Four of these run along the torso of a balancing laboratory robot, two at the front and two at the back, in two tiers. Measured from the rail's middle, posts 20 mm square stand against it at 240 mm either way, and their outer faces lie at 250 mm. Cross rails 20 mm wide butt against its inner side at the same places. On the lower rails the hips hang at 108 mm either way. When the ropes catch a fall, each of those points pulls with 150 N. The group moves boxes, plates and resistors along the rails between experiments and fixes them with M5 screws. Use is indoors and dry. Eight are needed a year.

Modules must move along the rail without new holes, so it needs a slot on every side. I take stock 20 x 20 profile with slot 6 in 6063-T6, which matches the 20 mm posts face to face and takes M5 nuts anywhere. It is sawn to 500 mm, flush with the posts' outer faces, and anodised. No hole is drilled.

The catch load decides whether this small section is enough. With 150 N at 108 mm and support at 240 mm, the bending moment is 150 × 0.132 = 19.8 N m. The section modulus is about 0.73 cm³, which gives 27 MPa, far below yield. A larger profile would only add mass.

The model, in build123d:

```python
"""Long rail. It runs along z from one end at z = 0, so its middle lies at z = 250."""

import functools
import math
from build123d import *

BAR, BAR_R, CORE_D = 20, 1, 4.2
SLOT_W, SLOT_LIP, SLOT_ROOM, SLOT_DEPTH, SLOT_WEB = 6.2, 1.6, 11, 6.1, 1.5
CLEAR = {2.5: 2.9, 3: 3.4, 4: 4.5, 5: 5.5}  # ISO 273
THIGH, SHANK = 315, 325
TORSO_W = 500
TORSO_D = 280
TORSO_H = 100
FRONT_POST_Y = -36
FRONT_POST_L, REAR_POST_L, END_THREAD = 110, 195, 13
OUTPUT_H = 6
YOKE_T = 4
YOKE_W = 120
ROLL_FACE_Y = YOKE_W / 2 + OUTPUT_H
REAR_POST_Y = ROLL_FACE_Y - YOKE_T - BAR / 2
THIGH_START = 90
THIGH_MITRE = 45
KNEE_BOLT_X = 76
THIGH_END = 54
KNEE_DOWELS = (60, 93)
DOWEL_TIGHT = 4.97
SLEEVE_HOLE = 6.3
SHANK_TOP = 24
CLAMP_END = 19
KNEE_CLAMP, ANKLE_CLAMP = (-CLAMP_END, 0, (-14, 14)), (4, 14.2, (9,))  # where the angle starts, its M5 screw, and its M4 screws
BASE = (Align.CENTER, Align.CENTER, Align.MIN)


def rounds(points, d, plane=Plane.XY):
    """A sketch of equal circles."""
    with BuildSketch(plane) as sketch:
        with Locations(*points):
            Circle(d / 2)
    return sketch.sketch


LONG_RAIL, SHORT_RAIL, CORNER_POST, TOP_RAIL = TORSO_W, TORSO_D - 2 * BAR, TORSO_H - 2 * BAR, TORSO_W - 2 * BAR
SHELF_RAIL, THIGH_BAR, SHANK_BAR = REAR_POST_Y - FRONT_POST_Y, THIGH - THIGH_END - THIGH_START, SHANK_TOP + SHANK - ANKLE_CLAMP[0]


@functools.cache
def bar_section():
    """The usual 20 x 20 profile: slot 6, and a core for M5."""
    face, floor, web = BAR / 2, BAR / 2 - SLOT_DEPTH, SLOT_WEB / math.sqrt(2)
    half = [(face, SLOT_W / 2), (face - SLOT_LIP, SLOT_W / 2), (face - SLOT_LIP, SLOT_ROOM / 2), (SLOT_ROOM / 2 + web, SLOT_ROOM / 2), (floor, floor - web)]
    with BuildSketch() as sketch:
        RectangleRounded(BAR, BAR, BAR_R)
        with PolarLocations(0, 4):
            Polygon(*half, *[(x, -y) for x, y in reversed(half)], align=None, mode=Mode.SUBTRACT)
        Circle(CORE_D / 2, mode=Mode.SUBTRACT)
    return sketch.sketch


def make_bar(length, holes=(), tapped=False, mitre=0, side_holes=()):
    """A length of profile along z. holes: (z, diameter), across it along x; side_holes: along y. tapped: M5 in the end at z = 0. mitre: of the other end, rising toward +x."""
    with BuildPart() as bar:
        extrude(bar_section(), length + BAR * bool(mitre))
        if mitre:
            split(bisect_by=Plane((0, 0, length), z_dir=(-math.tan(math.radians(mitre)), 0, 1)), keep=Keep.BOTTOM)
        for plane, row in ((Plane.YZ, holes), (Plane.XZ, side_holes)):
            for z, d in row:
                extrude(rounds([(0, z)], d, plane), BAR, both=True, mode=Mode.SUBTRACT)
        if tapped:
            Cylinder(5 / 2, END_THREAD, align=BASE, mode=Mode.SUBTRACT)
    return bar.part


SHANK_CLAMPS = ((-ANKLE_CLAMP[0], ANKLE_CLAMP), (SHANK - ANKLE_CLAMP[0], KNEE_CLAMP))  # where each axis crosses the shank
BARS = {  # length, cross holes, tapped end, mitre, side holes
    "Long rail": (LONG_RAIL,), "Short rail": (SHORT_RAIL,), "Corner post": (CORNER_POST,), "Top rail": (TOP_RAIL,), "Hip rail": (TORSO_D,),
    "Front post": (FRONT_POST_L, (), True), "Rear post": (REAR_POST_L,), "Shelf rail": (SHELF_RAIL, [(BAR / 2, CLEAR[5])]),
    "Thigh": (THIGH_BAR, [(KNEE_BOLT_X - THIGH_END, SLEEVE_HOLE), *((x - THIGH_END, DOWEL_TIGHT) for x in KNEE_DOWELS)], False, THIGH_MITRE),
    "Shank": (SHANK_BAR, [(at + clamp[1], CLEAR[5]) for at, clamp in SHANK_CLAMPS], False, 0, [(at + x, CLEAR[4]) for at, clamp in SHANK_CLAMPS for x in clamp[2]])}

result = make_bar(*BARS['Long rail'])
```
